- Covers the rear tyre of a small toy cycle from its front edge over the top, and holds the two side beams apart. 50,000 a year.
- Datum: rear axle, on the cycle's mid-plane.
- Beams: inner faces 10.5 mm to each side. Each carries a split square tenon, centred 17.4 mm ahead and 0.4 mm below, 3.6 mm square at the beam and slightly tapered, ending 4.0 mm from the mid-plane. Barbs 0.4 mm high on its front and rear faces catch 5.2 mm from the mid-plane.
- Rear tyre: radius 13 mm; the wheel can rise 0.6 mm.
- Driven wheel: radius 10.5 mm, centre 32.5 mm ahead and 2.5 mm below.
- Load: a child's hands, pressing the beams on.

The tight place is between the two tyres, which leave about 9 mm. I put a foot 7 mm long and 6 mm high there, about 1 mm clear of each tyre. It runs the full 21 mm from beam to beam, so its end faces set the spacing.

A 3.68 mm square hole, tapered like the tenons, enters from each side. In the middle it opens into a room 10.6 mm wide, where both pairs of barbs spring out and catch with 0.1 mm to spare. The room is open below, so one slide forms it and a child can see that the barbs are home.

The arch is 8.6 mm wide and 2 to 3 mm thick, and starts 1.5 mm off the tyre. ABS suits the shape: it is symmetrical about the mid-plane, so the mould parts there and draft falls away to both sides.

CAD program (CadQuery, mm):

```python
"""Rear mudguard. X runs to the rear, Y up from the ground, Z sideways from the mid-plane; the rear axle is at X 50, Y 13."""

import cadquery as cq

DRAFT = 1
FINE = 0.6  # draft of ribs, bosses and bores
SNUG = 0.08  # across a plug fit that a catch holds
GAP = 0.1  # between faces that pass each other
CATCH = 0.4
WHEEL_X, WHEEL_R, TYRE = 50, 13, 3.5
BEAM_IN = 10.5
BEAM_TOP = 16.5
FOOT_X = 32.6
FOOT_Z = 12.6
FOOT = (7, 6)
TENON = 3.6
TENON_CATCH = 5.2
GUARD_W = 4.3
GUARD_BEVEL = 0.5


def mudguard_half():
    """Half a mudguard with the foot that spaces the beams."""
    axle = cq.Vector(WHEEL_X, WHEEL_R, GUARD_W)
    half = (
        cq.Workplane("XY")
        .moveTo(55, 28.7)
        .lineTo(55, 30.7)
        .lineTo(53.3, 31.8)
        .threePointArc((39.6, 27.7), (33.4, 15))
        .lineTo(35.6, 15)
        .threePointArc((41.3, 25.4), (51.5, 28.7))
        .close()
        .extrude(GUARD_W, taper=DRAFT)
        .faces(">Z")
        .edges()
        .filter(lambda e: (e.positionAt(0.5) - axle).Length > WHEEL_R + TYRE)
        .chamfer(GUARD_BEVEL)
    )
    foot = cq.Workplane("XY").center(FOOT_X, FOOT_Z).rect(*FOOT).extrude(BEAM_IN, taper=FINE)
    return half.union(foot)


def mortise():
    """A square hole in the foot, tapered like the beam's tenon."""
    return (
        cq.Workplane("XY", origin=(FOOT_X, FOOT_Z, BEAM_IN))
        .rect(TENON + SNUG, TENON + SNUG)
        .extrude(-BEAM_IN, taper=FINE)
    )


def barb_room():
    """Open to the underside of the rear foot; the barbs of both beams catch at its ends"""
    return (
        cq.Workplane("XY", origin=(FOOT_X, -BEAM_TOP, 0))
        .box(
            TENON + 2 * (CATCH + GAP),
            BEAM_TOP + FOOT_Z + TENON / 2 + GAP,
            2 * (TENON_CATCH + GAP),
            centered=(True, False, True),
        )
    )


guard = mudguard_half().cut(mortise())
guard = guard.union(guard.mirror("XY")).cut(barb_room())

result = guard
```
